Between neighbouring plug-in modules, 3 mm apart, stands a guide that steers both and holds the right-hand one's latch against an 80 N pull; three go into each unit, 9,000 a year. Let y 0 be the bulkhead face that stops the modules, z 0 the tray's underside, and x −1.7 and 1.3 the two modules' sides: floor and cover are at z 1 and 43, with M3 screws at x 7, y 28/118/199 through the floor and, at two guides of the three, through the cover, and the right module is cut back 11.7 wide and 3.5 high along its upper and lower left edges. The latch's two barbs, 0.8 thick, reach x −0.7 at y 191-201, z 8.1/35.3, and need 1 mm of end play; a bulkhead slit 1.4 wide, centred on x 0.5 from z 35.8 up, can steady the top; a 1.5 mm hinge wire crosses at y −2.4, z 40.2; and a filler panel's back is at y 207.

At 9,000 a year a progressive die pays, so the guide is one stamping in 1 mm galvanised steel.

It is a channel 42 high whose 12 mm flanges lie in the right module's cut-backs, which also keys that module against being put in upside down or turned. Six tapped collars take the screws. The web stands 0.3 from the right module. A shallow rib, 1.4 high with 45° flanks, reaches to 0.3 from the left one. It stands 0.7 further out than the barbs, so the left module can't rub on them.

Two slots of 12 × 4 take the barbs with 1 mm of end play. At 40 N a barb, bearing on 0.8 × 1 mm is 50 MPa.

The front tab passes the bulkhead's slit and carries the hinge wire in a 1.6 mm hole. A 1.5 mm relief parts it from the upper flange's bend. A small rear tab can lie against a filler's edge and steady the other end.

The model, in OpenSCAD:

```openscad
// Bay guide.

$fn = 96;
eps = 0.01;

H = 44;
T = 1;  // sheet
R = 1;  // inner bend radius
FLANGE = 12;  // inner flanges
FLANGE_SCREW = 7;
COLLAR_H = 1.1;
MODULE_D = 208;
MODULE_H = 41.4;
MODULE_Z = T + MODULE_H / 2;  // a module lies on the floor
RIB_H = 1.4;
GUIDE_GAP = 0.5;  // to the bulkhead and to the fillers
GUIDE_L = MODULE_D - T - 2 * GUIDE_GAP;
GUIDE_SCREW_Y = [28, 118, 199];
// the rib runs to the mouth, and keeps a module off its neighbour's barbs
RIB_L = 188;
RIB_W = 4;
RIB_R = 1.5;
RIB_Y = 109;
GUIDE_TAB_Z = 36;
GUIDE_TAB_OUT = 5;
FRONT_TAB_H = 6.4;
REAR_TAB_H = 4;
GUIDE_RELIEF = 1.5;
GUIDE_RELIEF_Z = H - 2 * T - R - T / 2;
AXLE_HOLE = 1.6;
AXLE_Y = -2.4;
AXLE_Z = 40.2;
LATCH_T = 0.8;
LATCH_R = 3.2;
LATCH_W = 20;
BARB_Y = 191;
BARB_L = 10;
BARB_SPAN = LATCH_W + 2 * (LATCH_R + LATCH_T);
SEAT = [12, 4];  // slots in the guides that take the barbs
END_PLAY = 1;  // behind the barbs, whose tips swing back by half of it as the leaf bends
SEATS = [for (s = [-1, 1])
    [BARB_Y + BARB_L + END_PLAY - SEAT[0] / 2, MODULE_Z + s * (BARB_SPAN - LATCH_T) / 2]];

GUIDE_THREADS = [for (y = GUIDE_SCREW_Y) [FLANGE_SCREW, y]];


// A rectangle from x = 0, centred on y, with its two corners at x = 0 rounded
module bend_profile(leg, width, r) {
    hull() {
        for (s = [-1, 1])
            translate([r, s * (width / 2 - r)]) circle(r);
        translate([r, -width / 2]) square([leg - r, width]);
    }
}

// A folded U. Its web's outside lies on x = 0 and runs along y; width is taken over the legs.
module channel(width, leg, length, t = T, r = R) {
    translate([0, length, 0])
        rotate([90, 0, 0])
            linear_extrude(length)
                difference() {
                    bend_profile(leg, width, r + t);
                    translate([t, 0]) bend_profile(leg - t + eps, width - 2 * t, r);
                }
}

// Its flanks widen at 45 degrees towards the web, and run on into it by eps
module rib() {
    h = RIB_H + eps;
    translate([-RIB_H, RIB_Y, H / 2])
        hull()
            for (y = [-1, 1], z = [-1, 1])
                translate([0, y * (RIB_L / 2 - RIB_R), z * (RIB_W / 2 - RIB_R)])
                    rotate([0, 90, 0])
                        cylinder(h = h, r1 = RIB_R, r2 = RIB_R + h);
}

module front_tab() {
    translate([0, -GUIDE_TAB_OUT, GUIDE_TAB_Z]) {
        cube([T, GUIDE_TAB_OUT + GUIDE_GAP, FRONT_TAB_H]);
        // root in the web, below the relief
        cube([T, GUIDE_TAB_OUT + GUIDE_GAP + T, GUIDE_RELIEF_Z - GUIDE_TAB_Z]);
    }
}

module rear_tab() {
    translate([0, GUIDE_GAP + GUIDE_L - eps, GUIDE_TAB_Z])
        cube([T, GUIDE_GAP + T + eps, REAR_TAB_H]);
}

// Places its children on the outside of both flanges, with z pointing inward
module on_flanges(points) {
    for (m = [0, 1], p = points)
        translate([p[0], p[1], m * H])
            mirror([0, 0, m])
                translate([0, 0, T]) children();
}

module collars(points, d = 3) {
    // Tapped collars, drawn inward from the sheet's outside; their rounded roots are left sharp
    height = T + COLLAR_H;
    difference() {
        union() {
            children();
            on_flanges(points) cylinder(h = height, d = d + T);
        }
        on_flanges(points)
            translate([0, 0, -eps]) cylinder(h = height + 2 * eps, d = d);
    }
}

// Its channel keys one module's tongue, and the rib on its back guides the next
module guide() {
    collars(GUIDE_THREADS)
        difference() {
            union() {
                difference() {
                    union() {
                        translate([0, GUIDE_GAP, H / 2])
                            channel(H - 2 * T, FLANGE, GUIDE_L);
                        rib();
                    }
                    translate([T, 0, 0]) rib();

                    // relief between the upper flange and the front tab
                    translate([-eps, GUIDE_GAP - eps, GUIDE_RELIEF_Z])
                        cube([FLANGE + 2 * eps, GUIDE_RELIEF + eps, H]);
                }
                front_tab();
                rear_tab();
            }

            for (p = SEATS)
                translate([-eps, p[0] - SEAT[0] / 2, p[1] - SEAT[1] / 2])
                    cube([T + 2 * eps, SEAT[0], SEAT[1]]);

            translate([-eps, AXLE_Y, AXLE_Z])
                rotate([0, 90, 0])
                    cylinder(h = T + 2 * eps, d = AXLE_HOLE);
        }
}

guide();
```
